- Floor of a six-rotor cargo drone's hub. It ties six arm roots together and carries legs, battery bay and electronics.
- Datum: hub centre, x along one arm, arms every 60°.
- Arm clamps, 96 mm wide, end at 200. Each takes four M5 at 170 and 190, 31 either side, and an M5 key screw at 182.
- Six M6 pillars at radius 135, midway between arms. Two, at (0, ±135), hold leg sockets, which add M5 bolts at x ±24 and ±54.
- The other four carry 48 kg of packs and cargo, and about 5 kg of bay and box, at up to 3 g: 1.6 kN. The bay's sides stand at x ±136.
- Covers of 2 mm sheet, outer face at 179, with two 16 mm tabs 26 either side.
- M16 battery sockets at x ±12 and ±36, y −163. Cable slot 56 × 20 at (0, 162).
- M4 posts: six at radius 32, four at (±62, ±36). Eight M3 for modules: 15 either side at radius 103, at 30°, 150° and 210°, and at (2.5, −108) and (32.5, −108).
- Each arm pulls outward with 3.3 kN.
- Rain must drain. 60 a year.

The plate mainly works in its own plane, pulled outward at each arm, so a flat sheet does the job. I take 3 mm 7075-T6. With 3.3 kN shared by four M5 screws, each hole sees 3,300/(4 × 5 × 3) = 55 MPa of bearing pressure.

The outline is a hexagon, 182 mm from centre to flat, which leaves 3 mm outside the covers. A nose 96 mm wide runs out to 200 mm under each clamp, so all its screws have metal round them.

Laser cutting suits 60 a year and this many holes. It leaves a melted edge, though, so the M5 and M6 clearance holes, which carry arms, legs and bay, are drilled in a jig. The edges are chamfered from both sides before black anodising.

The slots for the covers' tabs have 0.25 mm of play. In a 3 mm plate that lets a cover lean by almost 5°, so the covers are bedded in polyurethane sealant, which holds them upright during assembly. Four 4 mm drains lie at radius 166, beside the battery bay.

The model, in build123d:

```python
"""Lower hub plate."""

import math
from build123d import *

ARMS, ARM_STEP = 6, 60
CLEAR = {2: 2.4, 3: 3.4, 4: 4.5, 5: 5.5, 6: 6.6}
PLATE_T = 3
HUB_FLAT, NOSE_X, NOSE_W, NOSE_R = 182, 200, 48, 7
CLAMP_BOLTS = [(x, y) for x in (170, 190) for y in (-31, 31)]
PINCH_BOLTS = [(180, -31), (180, 31)]
KEY_X = 182
COVER_OUT = 179
COVER_T = 2
TAB_Y = 26
TAB_W = 16
TAB_PLAY = 0.25
DRAIN_R = 166
DRAIN_D = 4
SPACER_R = 135
GROMMET_Y, GROMMET_SLOT = 162, (56, 20)
INLET_X, INLET_Y = (12, 36), -163               # the packs' sockets look down from the lower plate, clear of the packs' way
INLET_HOLE = 16.2
LEG_BOLT_X = (-54, -24, 24, 54)                 # well inside the leg sockets' mouths, where the legs bend least
BUS_POST_R = 32
STACK = [(x, y) for x in (-62, 62) for y in (-36, 36)]
MODULE_R = 103
MODULE_GAPS = (0, 2, 3)
UNIT_SCREW = 15
SENSOR_AT = (17.5, -108)
UP = (0, 0, 1)
DOWN = (0, 0, -1)
ON, UNDER = (Align.CENTER, Align.CENTER, Align.MIN), (Align.CENTER, Align.CENTER, Align.MAX)
CUT = Mode.SUBTRACT


def polar(r, degrees):
    return r * math.cos(math.radians(degrees)), r * math.sin(math.radians(degrees))


def turned(point, degrees):
    """A point turned about z; whatever follows x and y stays."""
    c, s = polar(1, degrees)
    return point[0] * c - point[1] * s, point[0] * s + point[1] * c, *point[2:]


def circle_of(r, count, first=0):
    return [polar(r, first + 360 * k / count) for k in range(count)]


def level(points, z):
    return [(x, y, z) for x, y in points]


def both_sides(half):
    """An outline from its half on one side of the u axis."""
    return half + [(p[0], -p[1], *p[2:]) for p in reversed(half)]


def profile(points, plane=Plane.XY):
    """A closed outline. (u, v) is a corner, (u, v, r) a rounded corner and (u, v, "arc") the middle of an arc."""
    spots, nodes = [Vector(p[0], p[1]) for p in points], []
    for k, (p, here) in enumerate(zip(points, spots)):
        if len(p) == 2 or p[2] == "arc":
            nodes.append((here, len(p) == 3))
            continue
        back, ahead = (spots[k - 1] - here).normalized(), (spots[(k + 1) % len(spots)] - here).normalized()
        half = math.acos(back.dot(ahead)) / 2
        run, sink = p[2] / math.tan(half), p[2] / math.sin(half) - p[2]
        nodes += [(here + back * run, False), (here + (back + ahead).normalized() * sink, True), (here + ahead * run, False)]
    with BuildSketch(plane) as sketch:
        with BuildLine():
            for k, (here, middle) in enumerate(nodes):
                ahead, ahead_middle = nodes[(k + 1) % len(nodes)]
                if middle:
                    ThreePointArc(nodes[k - 1][0], here, ahead)
                elif not ahead_middle and (ahead - here).length > 1e-6:
                    Line(here, ahead)
        make_face()
    return sketch.sketch


def at(point, way=DOWN):
    """The place of a screw or a drill at point, heading that way."""
    return Plane(point, z_dir=-Vector(way)).location


def holes(d, depth, points, way=DOWN, point=False, lead=0):
    """Holes from the points; a blind one ends in the 140 degree point of its drill."""
    places = [at(p, way) for p in points]
    with Locations(*places):
        Cylinder(d / 2, depth, align=UNDER, mode=CUT)
        if lead:
            Cone(d / 2, d / 2 + lead, lead, align=UNDER, mode=CUT)
    if point:
        with Locations(*[p * Pos(0, 0, -depth) for p in places]):
            Cone(0, d / 2, d / 2 * math.tan(math.radians(20)), align=UNDER, mode=CUT)


ARM_ANGLES = [ARM_STEP * k for k in range(ARMS)]
GAP_ANGLES = [a + ARM_STEP / 2 for a in ARM_ANGLES]
SPACERS = [polar(SPACER_R, a) for a in GAP_ANGLES]
CLAMP_HOLES, PINCH_HOLES = ([turned(p, a) for a in ARM_ANGLES for p in points] for points in (CLAMP_BOLTS, PINCH_BOLTS))
LEG_BOLTS = [(x, y) for y in (-SPACER_R, SPACER_R) for x in LEG_BOLT_X]
KEY_SCREWS = circle_of(KEY_X, ARMS)
MINUS_POSTS, PLUS_POSTS = circle_of(BUS_POST_R, 3, 90), circle_of(BUS_POST_R, 3, 30)
UNIT_SCREWS = [turned((MODULE_R, y), GAP_ANGLES[k]) for k in MODULE_GAPS for y in (-UNIT_SCREW, UNIT_SCREW)] + [(SENSOR_AT[0] + x, SENSOR_AT[1]) for x in (-UNIT_SCREW, UNIT_SCREW)]
PACK_INLETS = [(pole * x, INLET_Y) for pole in (-1, 1) for x in INLET_X]  # minus and plus


def hub_outline(inset=0, z=0):
    """The hexagon with a nose under each arm clamp."""
    c, s = polar(1, ARM_STEP / 2)
    w = NOSE_W - inset
    nose = both_sides([((HUB_FLAT - inset - w * s) / c, -w, 2 + inset), (NOSE_X - inset, -w, max(NOSE_R - inset, 2))])
    return profile([turned(p, a) for a in ARM_ANGLES for p in nose], Plane.XY.offset(z))


def hub_plate(play):
    """Outline, clamp and pillar holes, and slots for the covers' tabs."""
    extrude(hub_outline(), PLATE_T, dir=UP)
    holes(CLEAR[5], PLATE_T, level(CLAMP_HOLES, PLATE_T))
    holes(CLEAR[6], PLATE_T, level(SPACERS, PLATE_T))
    with Locations(*[Rot(0, 0, a) * Pos(COVER_OUT - COVER_T / 2, y) for a in GAP_ANGLES for y in (-TAB_Y, TAB_Y)]):
        Box(COVER_T + play, TAB_W + play, PLATE_T, align=ON, mode=CUT)


with BuildPart() as plate:
    hub_plate(TAB_PLAY)
    holes(CLEAR[3], PLATE_T, level(UNIT_SCREWS, PLATE_T))
    holes(INLET_HOLE, PLATE_T, level(PACK_INLETS, PLATE_T))
    holes(DRAIN_D, PLATE_T, level([polar(DRAIN_R, a) for a in GAP_ANGLES if a % 90], PLATE_T))  # beside the battery bay
    holes(CLEAR[5], PLATE_T, level(LEG_BOLTS + KEY_SCREWS, PLATE_T))
    holes(CLEAR[4], PLATE_T, level(MINUS_POSTS + PLUS_POSTS + STACK, PLATE_T))
    with BuildSketch():
        with Locations((0, GROMMET_Y)):
            SlotOverall(*GROMMET_SLOT)
    extrude(amount=PLATE_T, mode=CUT)

result = plate.part
```
